This piece closes the low end of a crawler's tray and holds its lid. Take y = 0 at the face that the lid's seal presses on, y inward, z = 0 at the tray's underside and x = 0 in the middle.

The tray is an aluminium channel, 94 mm between its walls. Its floor starts at y = 14.5, and up to there its walls start at z = 6. The joint must be dust-tight and permanent.

The lid comes down from above. Its inner face ends up at y = -2, its lower edge at z = 6, and it carries 3 mm of soft foam that mustn't be dragged off. Two M3 screws at x = ±37, z = 12 reach 6 mm past y = 0; a cable pulls the lid away with 60 N. Two more screw tips, 3 mm thick, reach y = 1 at x = ±13.5, z = 14.5. A socket 18 mm across sits above, centred at z = 28.

Duct joints up to 8 mm high pass 3 mm below the tray, or less when the crawler tips. We build 120 a year.

It has to be welded to an aluminium channel and hold threads, so it is milled from 6061 bar. At 93.8 mm long it drops between the walls with 0.1 mm a side.

The underside is a ramp from z = 6 at the face to z = 0 at y = 14.5, about 22 degrees. If the crawler tips, a joint edge that meets the ramp lifts it instead of stopping it.

Above the ramp an upright 6 mm thick stands to z = 17.5, clear of the socket at z = 19. That thickness gives the M3 screws two diameters of thread, ample for 60 N. They are tapped after welding, so the heat can't spoil them.

The foam has to shrink by 1 mm as the lid comes down. A 30 degree lead-in, 1.8 mm deep at the top edge, squeezes it gradually. The flat below runs from z = 6 to 14.4 and backs the seal.

Two notches, 5 mm wide and open upward from z = 12, clear the other screw tips.

The model, in build123d:

```python
"""End bar. y = 0 is the face that seals, and z = 0 the tray's underside."""

from math import radians, tan
from build123d import *

COVER_EDGE = 17
COVER_SCREW_X, COVER_SCREW_Z = 37, 23
TRAY_W, CLEARANCE = 100, 11
TRAY_T = 3
NOTCH_W = 7
WALL_X = TRAY_W / 2
INNER_X = WALL_X - TRAY_T
BAR_L, BAR_H, BAR_T = 2 * INNER_X - 0.2, 17.5, 6
BAR_RUN, BAR_RISE, BAR_FOOT = 14.5, COVER_EDGE - CLEARANCE, 7
LEAD_IN, LEAD_ANGLE = 1.8, 30
BAR_NOTCH_W, BAR_NOTCH_Z = 5, 12
SOCKET_Z = 39
SOCKET_SCREWS = 27
UP = (Align.CENTER, Align.CENTER, Align.MIN)
COVER_SCREWS = [(side * COVER_SCREW_X, COVER_SCREW_Z) for side in (1, -1)]
NOTCHES = [(side * SOCKET_SCREWS / 2, SOCKET_Z - SOCKET_SCREWS / 2 + NOTCH_W / 2) for side in (1, -1)]  # only x is used here: the notches clear the socket's lower screw tips

lead = LEAD_IN / tan(radians(LEAD_ANGLE))
with BuildPart() as bar:
    with BuildSketch(Plane.YZ):
        Polygon((0, BAR_RISE), (BAR_RUN, 0), (BAR_RUN, BAR_FOOT), (BAR_T, BAR_FOOT), (BAR_T, BAR_H), (LEAD_IN, BAR_H), (0, BAR_H - lead), align=None)
    extrude(amount=BAR_L / 2, both=True)
    with Locations(*[(x, 0, BAR_NOTCH_Z) for x, _ in NOTCHES]):
        Box(BAR_NOTCH_W, 2 * BAR_RUN, BAR_H, align=UP, mode=Mode.SUBTRACT)
    with Locations(Plane.XZ), Locations(*[(x, z - CLEARANCE) for x, z in COVER_SCREWS]):
        Hole(3 / 2)

result = bar.part
```
